A drone's spray nozzle hangs on a rod under each motor. When it hits a stalk, the rod must swing aside and come back, still pointing the same way. Design the flexible mount; 4,000 a year.

Datum: the flat underside of the motor's box, on the rod's axis. A clamp plate, 42 × 26 mm with a 20.5 mm hole, is screwed up against the mount. Its screws are 16 mm either side of the axis, in spacers 5 mm across that hold the plate 4 mm below the box.

The rod is a 14 mm tube whose top ends 27 mm down. It has a groove 3 mm wide and 13 mm across, from 30.5 to 33.5 mm down, and a notch in its top rim, 3 mm wide and 3 mm deep, on the side that faces one of the screws. Rod and nozzle weigh about 45 g. The hose does not pass through the mount. It lives in pesticide mist and sun.

The mount is the spring, so it is one piece of moulded silicone, which stays flexible in sun and cold.

Its flange is 5 mm thick in a 4 mm gap. The plate squeezes it by 1 mm and holds it all round, while the spacers stop the screws from crushing it. The body is 20 mm across and reaches 52 mm down.

The rod enters the lower 25 mm. The bore there is 13.5 mm, so it grips the 14 mm tube, and a bead 12.5 mm across sits in the rod's groove against pulling out. A small key sits in the rod's notch and keeps the nozzle from turning.

Above the rod, 27 mm of the body is empty, with a bore of about 10 mm. This is where it bends. The narrower bore also makes a shoulder that the rod's end meets, so it always goes in to the same depth. The outside tapers by 1 mm in diameter for release from the mould.

The part in FreeCAD (millimetres):

```python
"""Nozzle boot. Hangs from z = 0; it lets the rod swing aside when it is struck."""

import FreeCAD as App
import Part
from FreeCAD import Vector

HOUSING_H = 21
LID_T = 2
LID_Z = -HOUSING_H - LID_T
BOOT_D = 20
BOOT_L = 52
BOOT_FLANGE = (42, 26, 5)
BOOT_SCREW_X = 16
BOOT_SPACER_D = 5
ROD_D = 14
ROD_Z = -50
ROD_GROOVE_D, ROD_GROOVE_W, ROD_GROOVE_AT, BOOT_GRIP = 13, 3, -6.5, 0.25  # a bead in the boot sits in this groove
NOTCH_W = 3
NOTCH_L = 3
SIDES = (-1, 1)


def turned(profile):
    """A solid of revolution from (radius, station) points."""
    points = [Vector(r, 0, z) for r, z in profile]
    face = Part.Face(Part.makePolygon(points + points[:1]))
    return face.revolve(Vector(0, 0, 0), Vector(0, 0, 1), 360)


def block(x0, x1, y0, y1, z0, z1):
    return Part.makeBox(x1 - x0, y1 - y0, z1 - z0, Vector(x0, y0, z0))


BOOT_SCREWS = [(s * BOOT_SCREW_X, 0) for s in SIDES]
BOOT_SEAT, BOOT_BORE_R, BEAD_R = ROD_Z - LID_Z, ROD_D / 2 - BOOT_GRIP, ROD_GROOVE_D / 2 - BOOT_GRIP
BOOT_BEAD = [(r, BOOT_SEAT + ROD_GROOVE_AT + ROD_GROOVE_W * share) for r, share in ((BOOT_BORE_R, 1), (BEAD_R, 0.8), (BEAD_R, 0.2), (BOOT_BORE_R, 0))]

length, width, thickness = BOOT_FLANGE
part = block(-length / 2, length / 2, -width / 2, width / 2, -thickness, 0)
part = part.makeFillet(8, [e for e in part.Edges if e.BoundBox.ZLength > thickness / 2])
part = part.fuse(turned([(0, 0), (BOOT_D / 2, 0), (BOOT_D / 2 - 0.5, -BOOT_L), (0, -BOOT_L)])).removeSplitter()
part = part.cut(turned([(0, 0), (5.2, 0), (5, BOOT_SEAT), (BOOT_BORE_R, BOOT_SEAT), *BOOT_BEAD, (BOOT_BORE_R, -BOOT_L), (0, -BOOT_L)]))
part = part.fuse(block(ROD_D / 2 - 1.8, ROD_D / 2, -NOTCH_W / 2, NOTCH_W / 2, BOOT_SEAT - NOTCH_L + 0.5, BOOT_SEAT))
for x, y in BOOT_SCREWS:
    part = part.cut(Part.makeCylinder(BOOT_SPACER_D / 2, thickness + 2, Vector(x, y, -thickness - 1)))

result = part.removeSplitter()
Part.show(result)
```
